- Carries one wheel's axle on a patrol robot and swings on a fixed pin. 800 a year; it must suit all four corners.
- Datum: axle axis and the arm's inner face, outward positive.
- Axle: two 6204 bearings (47 mm outside, 14 wide) between 3 and 39 mm; their outer rings stand still and slide in. A 25 × 40 × 5 seal sits outboard.
- Inner face: a gearbox or cover with a pilot 50 mm across and 3 high, and four M5 threads on a 70 mm circle, 45° off the arm's line.
- Pivot: parallel, 130 mm away. Two flanged bushes, 23 mm outside, flanges 1.5 thick, between thrust faces 49.2 mm apart.
- Damper: 65 mm from the axle, on the inner side. Its shoulder screw is 10 × 40 with 13 mm of M8; the damper's eye takes 25 mm.
- Loads: 810 N upward at the wheel, 118 mm out, with 40 N m of drive torque.
- Outdoors, wet.

The bores must line up, so I mill the arm from 6061-T6 and cut them all from the inner face in one set-up. The pilot recess is 50.05 mm, the bearing seat 47.012 mm to a depth of 39, and the rest 40 mm for the seal. The shoulder at 39 stops the outer bearing.

Between thrust faces 49.2 apart, two flanges and 0.2 mm of play leave 46 mm for the arm. That also holds bearings and seal.

The head is 66 mm square round the screw circle, and the beam is 38 mm deep. At the damper, 810 N × 65 mm plus 40 N m make 93 N m, about 8 MPa in bending. The load also twists the arm: the wheel pushes up 95 mm outside the arm's middle, and the damper pushes down 35.5 mm inside it with (810 N × 130 mm + 40 N m) / 65 mm = 2235 N. Between damper and pivot that makes 77 + 79 = 156 N m, about 11 MPa in shear. Together they come to about 20 MPa, and 6061-T6 yields at 240 MPa or more. The damper screw's shoulder sinks 15 mm into a close 10.02 mm seat, with M8 behind it, so the shoulder and not the thread takes the side load.

The outline is symmetrical about its long axis, so one arm turned over serves every corner. It is painted.

The part in CadQuery (millimetres):

```python
"""Swing arm."""

import cadquery as cq

ARM_T = 46
ARM_L = 130
ARM_HEAD = 66
ARM_BEAM = 38
BUSH_D = 23
DAMPER_ARM = 65
LUG_T = 15
BOLT_SEAT = 10.02
BEARINGS = {"6204": (20, 28.6, 47, 14)}  # bore, inner ring, outside, width
AXLE_BEARINGS = (3, 25)
AXLE_SEAL = (40, 5)
PILOT_D = 50
PILOT_H = 3
FLANGE_PCD = 70
PITCH = {2: 0.4, 2.5: 0.45, 3: 0.5, 4: 0.7, 5: 0.8, 6: 1, 8: 1.25, 12: 1.75, 17: 1, 19: 1, 20: 1, 22: 1}
MIDDLE = [(0, 0)]


def bosses(plane, spots, d, depth):
    return cq.Workplane(plane).pushPoints(spots).circle(d / 2).extrude(depth)


def tapped_holes(plane, spots, d, depth):
    """Blind threads under a face, with the tap drill three pitches deeper."""
    thread = bosses(plane, spots, d, -depth)
    return thread.union(bosses(plane, spots, round(d - PITCH[d], 2), -depth - 3 * PITCH[d]))


def seat_of(bearing, fit="H7"):
    """Of each bearing only the ring that turns is pressed, so no press goes through the balls."""
    return BEARINGS[bearing][2] + {"G7": 0.02, "H7": 0.012, "N7": -0.02}[fit]


ARM_BORES = [(PILOT_D + 0.05, PILOT_H), (seat_of("6204"), AXLE_BEARINGS[1] + BEARINGS["6204"][3]), (AXLE_SEAL[0], ARM_T)]
# x, y and corner radius
ARM_HALF = [(-ARM_HEAD / 2, -ARM_HEAD / 2, 7), (ARM_HEAD / 2, -ARM_HEAD / 2, 7), (ARM_HEAD / 2 + 12, -ARM_BEAM / 2, 12), (ARM_L + ARM_BEAM / 2, -ARM_BEAM / 2, 18)]
ARM_OUTLINE = [*((x, y) for x, y, r in ARM_HALF), *((x, -y) for x, y, r in reversed(ARM_HALF))]


def make_swing_arm():
    arm = cq.Workplane("XY").polyline(ARM_OUTLINE).close().extrude(ARM_T)
    for x, y, r in ARM_HALF:
        arm = arm.edges("|Z").filter(lambda e: abs(e.Center().x - x) < 0.01).fillet(r)

    for d, depth in ARM_BORES:
        arm = arm.cut(bosses("XY", MIDDLE, d, depth))
    arm = arm.cut(bosses("XY", [(ARM_L, 0)], BUSH_D, ARM_T))
    arm = arm.faces("<Z or >Z").edges().chamfer(0.4)

    flange_screws = cq.Workplane("XY").polarArray(FLANGE_PCD / 2, 45, 360, 4).circle(5.5 / 2).extrude(ARM_T)
    arm = arm.cut(flange_screws)
    arm = arm.cut(bosses("XY", [(DAMPER_ARM, 0)], BOLT_SEAT, LUG_T))
    lug_face = cq.Plane(origin=(DAMPER_ARM, 0, LUG_T), xDir=(1, 0, 0), normal=(0, 0, -1))
    return arm.cut(tapped_holes(lug_face, MIDDLE, 8, 16))


result = make_swing_arm()
```
